- The fixed magnet of a spring-applied holding brake: it houses coil and springs and pulls the armature off the friction disc. 20,000 a year.
- Datum: pole face and shaft axis; angles from the horizontal.
- Armature: steel ring 154 × 66 mm, 7.5 mm thick, 0.2 mm ahead (0.3 mm when worn).
- Eight springs, 10 mm outside, 203 N each at 19.2 mm long with the brake closed.
- Coil: 555 turns of 0.5 mm wire; it has to beat 1600 N across the worn gap at 21.6 V and 140 °C. Two 1.5 mm leads leave outward at 124°, through an insulating sleeve 5.9 mm outside that lines their hole.
- Housing: 154.0 mm seat, its floor 22 mm behind the datum. M5 screws from the housing, and M5 screws for the fixed plate from the front, both at radius 70 and 90°, 210° and 330°. Round the plate's screws, three spacer sleeves, 10 mm outside, stand on the pole face and hold the plate 13.7 mm ahead of it.
- A turning hub, 61.3 mm over its corners, reaches 5 mm in.

The yoke is a magnetic circuit first, so it is low-carbon steel. A forged ring wastes less than bar with a 64 mm hole; that bore clears the hub by about 1.4 mm all round. Zinc plating protects it.

The coil groove runs from 93 to 129 mm and is 14.5 mm deep. That leaves a 7.5 mm floor, as thick as the armature that carries the same flux. The springs sit in the inner pole at radius 39, in pockets 10.5 mm wide. A depth of 19 mm plus the 0.2 mm gap gives their fitted length. The pockets take about 690 of the inner pole's 3580 mm². I estimate a pull of 1950 N at the worst voltage and heat, to be tested.

Three M5 threads run right through, so the same holes take the housing's screws from behind and the plate's from the front. The leads leave through a 6 mm radial hole, 10 mm behind the pole face.

CAD program (build123d, mm):

```python
"""Brake yoke."""

import math
from build123d import *

def polar(radius, angle):
    return radius * math.cos(math.radians(angle)), radius * math.sin(math.radians(angle))


BRAKE_OD, YOKE_BORE, YOKE_LENGTH = 154, 64, 22
COIL_GROOVE = (93, 129, 14.5)  # inside, outside, depth
SLEEVE_CIRCLE, SLEEVE_ANGLES = 140, (90, 210, 330)
SLEEVES = [polar(SLEEVE_CIRCLE / 2, a) for a in SLEEVE_ANGLES]
SPRING_POCKET, SPRING_POCKET_DEEP = 10.5, 19
SPRINGS = [polar(39, 22.5 + 45 * k) for k in range(8)]
YOKE_LEAD_HOLE, YOKE_LEAD_ANGLE, YOKE_LEAD_BACK = 6, 124, 10
YOKE_OUTSIDE = [(BRAKE_OD / 2 - 0.8, -YOKE_LENGTH), (BRAKE_OD / 2 - 0.03, 0.8 - YOKE_LENGTH), (BRAKE_OD / 2 - 0.03, -0.5), (BRAKE_OD / 2 - 0.5, 0)]


def outline(points):
    """A polygon from (x, y) or (x, y, corner radius)."""
    area = sum(a[0] * b[1] - a[1] * b[0] for a, b in zip(points, points[1:] + points[:1]))
    with BuildSketch() as flat:
        Polygon(*[p[:2] for p in (points if area > 0 else points[::-1])], align=None)
        for p in points:
            if len(p) == 3:
                fillet(flat.vertices().sort_by_distance((p[0], p[1], 0))[0], p[2])
    return flat.sketch


def half_section(points):
    return Plane.XZ * outline(points)


def ring(outside, bore, length, edge=0):
    """A plain ring that stands on z = 0."""
    with BuildPart() as part:
        with BuildSketch():
            Circle(outside / 2)
            Circle(bore / 2, mode=Mode.SUBTRACT)
        extrude(amount=length)
        if edge:
            chamfer(part.edges().filter_by(GeomType.CIRCLE), edge)
    return part.part


with BuildPart() as yoke:
    revolve(half_section([*YOKE_OUTSIDE, (YOKE_BORE / 2, 0), (YOKE_BORE / 2, -YOKE_LENGTH)]), Axis.Z)
    with Locations((0, 0, -COIL_GROOVE[2])):
        add(ring(COIL_GROOVE[1], COIL_GROOVE[0], COIL_GROOVE[2]), mode=Mode.SUBTRACT)
    with Locations(SPRINGS):
        Hole(SPRING_POCKET / 2, SPRING_POCKET_DEEP)
    with Locations(SLEEVES):
        Hole(5 / 2)  # M5 right through: fixed plate from the front, housing from the rear
    with Locations(Rot(0, 0, YOKE_LEAD_ANGLE) * Pos(BRAKE_OD / 2, 0, -YOKE_LEAD_BACK) * Rot(0, 90, 0)):
        Hole(YOKE_LEAD_HOLE / 2, (BRAKE_OD - COIL_GROOVE[1]) / 2 + 2)

result = yoke.part
```
